Eight uprights join the lower and upper rails of a protective cage round underwater machinery, 32 a year. The rails are 48.3 mm round tubes whose axes lie 940 mm apart; taking the lower axis as zero, they meet the upright at 0 and 940, from two directions, with ends notched for a 48.3 mm round. Sheet guards and door hinges are welded on between them. The cage may knock against a ship's side with 5 kN at half height. It sinks to 2,500 m, so nothing may trap air or hold water.

Since the rails are notched for a 48.3 mm round, the upright is the same tube and stays plain: one saw cut at each end, no notches of its own. S355 welds to the rails.

The knock sets the wall. Taken as a beam on two supports, 5,000 N × 940 / 4 = 1.18 kN m. With a 3.2 mm wall the section modulus is 4,800 mm³, so the stress is 245 MPa against a yield of 355. Welded ends make it less.

The length is 990 mm, 25 past each rail's axis. The rail's surface ends at 24.15, so its notched end lands wholly on the upright. Both ends stay open: the tube floods on the way down and drains on the way up, and no closed space is left for the sea to crush.

The model, in CadQuery:

```python
"""Post, upright along z. The lower rail's axis lies at z = 2140 here, not at 0, and the upper one's at 3080."""

import cadquery as cq

CAGE_LOW = 2140
CAGE_HIGH = 3080
TUBE_D = 48.3
TUBE_WALL = 3.2

d = TUBE_D
wall = TUBE_WALL
start = CAGE_LOW - 25
end = CAGE_HIGH + 25

# the post has no notches and no hole, and floods by its open ends
result = (
    cq.Workplane("XY")
    .workplane(offset=start)
    .circle(d / 2)
    .circle(d / 2 - wall)
    .extrude(end - start)
)
```
